- Function: hold one end of a cover panel in a framework of slotted profiles. Each panel uses two.
- The bar stands upright between two level rails whose facing sides are 90 apart.
- Each rail has a slot 8.2 wide at its mouth. The slot is 9 deep and still 8.9 wide at its floor.
- The lower rail is in place first; the upper one is then lowered on or slid on lengthwise.
- The panel is 8 thick. Its M4 × 16 screws enter 31 above and 31 below the middle of the opening.
- The bar's centre line stands 14 from the next post's face.
- Load: a knock on the panel, about 100 N.
- Vehicle interior, some vibration; 18 a year.

The slots themselves can hold the bar, so it needs no fixings of its own. It is a length of flat aluminium bar, 15 × 8, sawn to 107. The 8 mm thickness slides into the 8.2 mouth with 0.2 to spare. Between the slot floors there is 108: the opening plus 9 at each end. A bar of 108 would have no play: one sawn a little long, or a post cut a little short, would keep the upper rail from closing. At 107 the bar has 1 to spare. That still leaves at least 8 in each slot, so it can't drop out once the upper rail is on.

Two M4 threads go right through, 31 either side of the middle. An M4 × 16 passes 8 of panel and then fills all 8 of the bar. The 15 width leaves 5.5 of metal each side of the thread and 6.5 clear of the post.

The bar is the same either way up and either way round, so the fitter can't put it in wrong.

CAD program (CadQuery, mm):

```python
"""Long panel bar, drawn about its middle: its length, upright in use, lies along Y, and the screws run along Z."""

import cadquery as cq

BOTH = (-1, 1)
DECK_Z = 570
BOX = 30
LEVELS = [DECK_Z + BOX / 2 + rise for rise in (0, 120, 220, 320)]
LOW_H = LEVELS[1] - LEVELS[0] - BOX
PANEL_EDGE = 14
BAR_W, BAR_T, BAR_REACH = 15, 8, 9  # panel bars in the rails' slots
BAR_PLAY = 1  # between the slots' floors, so that the upper rail closes

opening = LOW_H

bar = (
    cq.Workplane("XY")
    .box(BAR_W, opening + 2 * BAR_REACH - BAR_PLAY, BAR_T)
    .faces(">Z")
    .workplane(origin=(0, 0, 0))
    .pushPoints([(0, s * (opening / 2 - PANEL_EDGE)) for s in BOTH])
    .hole(4)
)

result = bar
```
